A drone's wing is open at the back where the aileron swings. A wall must close it before foam is poured inside.

- Datum: the wing's root seam for distances along the span, and its chord plane for heights.
- The wall runs from a rib face at 680 mm to the winglet's spigot at 1,309 mm.
- Between the ASA skins there is 17.0 mm of height at 680 mm, centred 3.3 mm up, and 13.1 mm at the outer end, centred 2.9 mm up.
- The inner rib, 3 mm thick, has a slot 2.2 mm wide and 6.2 high, centred 2.6 mm up.
- A 3 mm rib at 1,000.5 mm sends a hinge tongue, 9 mm high and also centred 2.6 mm up, through the wall. It carries about 12 N.
- The aileron's nose comes within 5 mm of the wall's middle plane.
- Skins warm in full sun.
- Two per aircraft, 100 a year.

Over 628 mm, a wall that expanded differently from the skins would shear its own bond in the sun. I make it of ASA as well, so everything moves together. A 2 mm sheet fits the inner rib's slot and leaves 4 mm to the aileron's nose.

The piece is flat, so laser cutting gives the whole shape. It tapers from about 16.6 mm to 12.8 mm in height, which leaves a thin glue line under each skin. It stops 1 mm short of the winglet's spigot.

A tab, 6 mm high, reaches 3 mm through the inner rib and sets its height. At the middle rib, a 3.2 x 9.2 mm slot lets the hinge tongue through and holds it upright. That leaves only 2 to 3 mm of sheet above and below, which is enough because the skins are bonded along both edges there.

CAD program (CadQuery, mm):

```python
"""Rear web. Closes the wing ahead of the aileron; y runs along the span."""

import math
import cadquery as cq

BOND = 0.15
PANEL = 1317  # root seam to the winglet, which is printed and bonded on
WING_ROOT = (-116, 208, 43)  # leading edge, trailing edge, thickness
WING_TIP = (-37, 191, 25)
CAMBER, EDGE = 0.018, 1.2  # share of the chord; thickness of a trailing edge
WING_SKIN = 0.9
TAB_PLAY = 0.2
FLAT_RIBS, FLAT_RIB_T = {"aileron": 678.5, "hinge": 1000.5}, 3
WEB_Y, WEB_T, WEB_TAB, SPIGOT = 128, 2, 6, 8
AILERON_X = 680
HINGE_Z = 2.6


def blend(a, b, share):
    return tuple(u + (v - u) * share for u, v in zip(a, b))


def between(rows, x):
    """The row at x, straight between its neighbours."""
    k = min(max(sum(r[0] <= x for r in rows) - 1, 0), len(rows) - 2)
    return blend(rows[k], rows[k + 1], (x - rows[k][0]) / (rows[k + 1][0] - rows[k][0]))


def shifted(line, by):
    """A plane line of points, moved square to itself toward its right hand."""
    out = []
    for k, (u, v) in enumerate(line):
        (u0, v0), (u1, v1) = line[max(k - 1, 0)], line[min(k + 1, len(line) - 1)]
        step = math.hypot(u1 - u0, v1 - v0)
        out.append((u + by * (v1 - v0) / step, v - by * (u1 - u0) / step))
    return out


def foil(lead, trail, thick, side, camber=0.0, inset=0.0, end=1.0, count=14):
    """Points (y, z) from nose to tail along the upper (1) or lower (-1) face of a four-digit aerofoil."""
    fine = []
    for k in range(count * 10 + 1):
        u = end * (k / count / 10) ** 2
        half = 5 * thick * (0.2969 * math.sqrt(u) - 0.126 * u - 0.3516 * u ** 2 + 0.2843 * u ** 3 - 0.1036 * u ** 4) + EDGE / 2 * u
        mean = camber * (trail - lead) * (1 - ((u - 0.4) / (0.4 if u < 0.4 else 0.6)) ** 2)
        fine.append((lead + u * (trail - lead), mean + side * half))
    return [(lead + inset, 0), *shifted(fine, side * inset)[10::10]]


def wing_row(x):
    return blend(WING_ROOT, WING_TIP, x / PANEL)


def wing_height(x, y, side, inset=0.0):
    return between(foil(*wing_row(x), side, CAMBER, inset, count=60), y)[1]


RIB_INSET = WING_SKIN + BOND

ends = (AILERON_X, PANEL - SPIGOT - 1)
edge = lambda x, side: (x, wing_height(x, WEB_Y + WEB_T / 2, side, RIB_INSET))

tab = (
    cq.Workplane("YZ")
    .center(AILERON_X, HINGE_Z)
    .rect(2 * FLAT_RIB_T, WEB_TAB)
    .extrude(WEB_T / 2, both=True)
)
slot = (
    cq.Workplane("YZ")
    .center(FLAT_RIBS["hinge"], HINGE_Z)
    .rect(FLAT_RIB_T + TAB_PLAY, 9 + TAB_PLAY)
    .extrude(WEB_T, both=True)
)
web = (
    cq.Workplane("YZ")
    .polyline([edge(x, -1) for x in ends] + [edge(x, 1) for x in ends[::-1]])
    .close()
    .extrude(WEB_T / 2, both=True)
    .union(tab)
    .cut(slot)
)

result = web
```
